The axle carries one drive wheel of a floor robot that also mops, so it gets wet. Each robot has two: 400,000 a year.

Distances in mm along the axis, from the gearbox plate's face on the wheel side; positive into the gearbox.

- Sintered bushes, 5 bore, at -5 to 0 and 11.2 to 16.2. The gearbox is closed beyond the second.
- A moulded gear grips the axle from 6 to 10.9 and drives it. Gear and axle go in together from the gearbox side, through the first bush.
- A moulded wheel hub sits on the other end, from -6 to -14.5. It must be driven without slip and come off for service. An M2 x 6 screw through 1.8 of hub holds it on.
- Wheel load 12 N at -9.5, ten times that on a hard landing.
- Torque 0.2 N m, 0.8 at peak.

Water rules out plain steel, and the number suits a header, so the axle is cold headed from 304 wire. It is 5 mm in diameter and 30.3 mm long.

The wheel end is a hexagon 4.2 mm across flats. Its corners measure 4.85 mm, so it passes through the 5 mm bush at assembly and still drives the hub positively. The gear's seat is knurled, because a smooth press fit in plastic would creep.

The wheel overhangs the first bush's middle by 7 mm. A landing gives 120 x 7 = 840 N mm on a section modulus of 12.3 mm³, or 68 MPa.

The weakest section in torsion is the hexagon round the screw hole. Taken as a 4.2 mm tube with a 2 mm bore it has 13.8 mm³, so 0.8 N m gives 58 MPa of shear.

The M2 thread is 5.2 mm deep, for the 4.2 mm of screw that enters it. The hole is drilled and tapped after heading. Both ends are chamfered: the plain one is pressed through the gear, and the hexagon slides through the first bush and into the hub.

The model, in CadQuery:

```python
"""Axle."""

import math
import cadquery as cq

AXLE_D = 5
AXLE_FLATS = 4.2
AXLE_THREAD = 5.2


def spun(*profile):
    """A solid of revolution about an upright axis, from corners (r, z)."""
    return cq.Workplane("XZ").polyline(profile).close().revolve(360, (0, 0, 0), (0, 1, 0))


def hex_shaft(d, flats, start, shoulder, end):
    """A shaft with a hexagon at its lower end."""
    shaft = spun((0, start), (flats / 2 - 0.2, start), (d / 2, start + 0.6), (d / 2, end - 0.3), (d / 2 - 0.3, end), (0, end))
    around = (
        cq.Workplane("XY", origin=(0, 0, start))
        .circle(d)
        .polygon(6, 2 * flats / math.sqrt(3))
        .extrude(shoulder - start)
    )
    return shaft.cut(around)


AXLE_Z = (-14.5, -6, 15.8)


def make_axle():
    """Tapped for the hub's screw. The knurl under the gear, from z = 6 to 10.9, is not drawn."""
    tip, drilled = AXLE_Z[0], AXLE_Z[0] + AXLE_THREAD + 1
    bore = spun((0, tip), (1, tip), (1, tip + AXLE_THREAD), (0.8, tip + AXLE_THREAD), (0.8, drilled), (0, drilled + 0.48))
    return hex_shaft(AXLE_D, AXLE_FLATS, *AXLE_Z).cut(bore)


result = make_axle()
```
